- At a fin's corner, the last two bolts stand well to one side of the swivel pin that carries them. This part bridges the distance.
- Datum: x from the rocking shaft's axis along the 5 mm swivel pin, y sideways toward the fin's middle.
- Bolts: M4 at x = 43.8, y = 29 and 53, with locking nuts 7 mm across flats that must be held from turning.
- The 3 mm flexible sheet lies below the pin, its upper face 4.5 mm from the pin's axis, with a metal plate behind it.
- The pin is pressed in up to its head, which seats at x = 60.3; the bush flange on which it turns ends at x = 38.
- Load: a forced fin puts 22 N up or down on the bolts together, and about 2 N m of twist.
- Six a year, for use in water and sun.

The reach makes this a cantilever, so depth goes where the bending is. An arm 22 mm wide runs from the saddle past the outer bolt. It is 4.5 mm thick at the end, and 9.5 mm from y = 35 to the saddle.

The 22 N, shared by the bolts, bends the root with about 2.5 MPa. At the inner nut's pocket, side walls 2 and 13 mm thick carry 11 N × 24 mm, or about 1.2 MPa. The twist is worse, and sets the arm's width. The plate behind the sheet ends at y = 23.5, just past the inner bolt, so from that bolt to the saddle the arm takes all 2 N m. An arm only 11 mm wide, and 7 mm deep at the inner pocket, would have two 2 mm walls there. They would take 2 N m / 9 mm, or about 220 N, up on one wall and down on the other. Over 2 × 7 mm that is 16 MPa of mean shear and 24 MPa at its peak, about all that printed ASA bears.

So the arm reaches out to the saddle's far end at x = 60.3, and keeps its full depth past the inner pocket. The pocket's outer wall, 13 × 9.5 mm, bears the whole twist with about 8 MPa of shear. Farther out only the outer bolt's half of the twist is left, and the plate shares it, so there the arm can thin. A load test must prove it.

The saddle begins at 38.3 mm, just clear of the bush, and grips the pin over 22 mm. Tight hexagonal pockets keep the nuts.

ASA stands the sun, and six pieces are quickest printed. Standing the part on end puts the long arm's bending along the layers. The pin's bore is reamed last.

CAD program (FreeCAD, mm):

```python
"""Left corner clamp."""

import math

import FreeCAD as App
import Part
from FreeCAD import Vector

LEAD_IN = 0.4
M4_CLEAR = 4.5
NUT_AF = 7
SWIVEL_D = 5
CLAMP_FROM, CLAMP_L, CLAMP_W, CLAMP_DROP, EAR_D, EAR_T, NUT_SUNK, NUT_TIGHT = 38.3, 22, 10, 4.5, 11, 4.5, 2.5, 0.08
CORNER_BOLT_AT = CLAMP_FROM + EAR_D / 2
CORNER_BOLTS = (29, 53)
CORNER_DEEP_TO = 35  # past the inner nut's pocket


def hexagon(across_flats):
    r = across_flats / 2 / math.cos(math.radians(30))
    angles = [math.radians(30 + 60 * i) for i in range(7)]
    return Part.Face(Part.makePolygon([Vector(r * math.cos(a), r * math.sin(a), 0) for a in angles]))


radius = CORNER_BOLT_AT
bolts = CORNER_BOLTS
arm_end = bolts[1] + EAR_D / 2
arm_top = EAR_T - CLAMP_DROP

# Side profile: the saddle's round back, then the arm
half = CLAMP_W / 2
back = Part.Arc(
    Vector(CLAMP_FROM, -half, 0),
    Vector(CLAMP_FROM, -half * math.sqrt(0.5), half * math.sqrt(0.5)),
    Vector(CLAMP_FROM, 0, half),
).toShape()
outline = Part.makePolygon([
    Vector(CLAMP_FROM, 0, half),
    Vector(CLAMP_FROM, CORNER_DEEP_TO, half),  # a corner clamp's long reach is deep from its root past the inner nut
    Vector(CLAMP_FROM, bolts[1] - EAR_D / 2, arm_top),
    Vector(CLAMP_FROM, arm_end, arm_top),
    Vector(CLAMP_FROM, arm_end, -CLAMP_DROP),
    Vector(CLAMP_FROM, -half, -CLAMP_DROP),
    Vector(CLAMP_FROM, -half, 0),
])
profile = Part.Face(Part.Wire([back] + outline.Edges))
jaw = profile.extrude(Vector(CLAMP_L, 0, 0))  # as wide as the saddle is long, to bear the fin's twist

# Round the arm's two upright end corners
corners = [
    e for e in jaw.Edges
    if abs(e.CenterOfMass.y - arm_end) < 1e-4 and e.BoundBox.ZLength > EAR_T / 2
]
jaw = jaw.makeFillet(EAR_D / 2, corners)

for y in bolts:
    jaw = jaw.cut(Part.makeCylinder(M4_CLEAR / 2, EAR_T, Vector(radius, y, -CLAMP_DROP)))
    # tight pockets keep the nuts until their screws draw them home
    pocket = hexagon(NUT_AF - NUT_TIGHT).extrude(Vector(0, 0, CLAMP_W))
    jaw = jaw.cut(pocket.translated(Vector(radius, y, arm_top - NUT_SUNK)))

# Swivel bore, countersunk at its outer end
mouth = Vector(CLAMP_FROM + CLAMP_L, 0, 0)
inward = Vector(-1, 0, 0)
jaw = jaw.cut(Part.makeCylinder(SWIVEL_D / 2, CLAMP_L, mouth, inward))
jaw = jaw.cut(Part.makeCone(SWIVEL_D / 2 + LEAD_IN, SWIVEL_D / 2, LEAD_IN, mouth, inward))

result = jaw
Part.show(result)
```
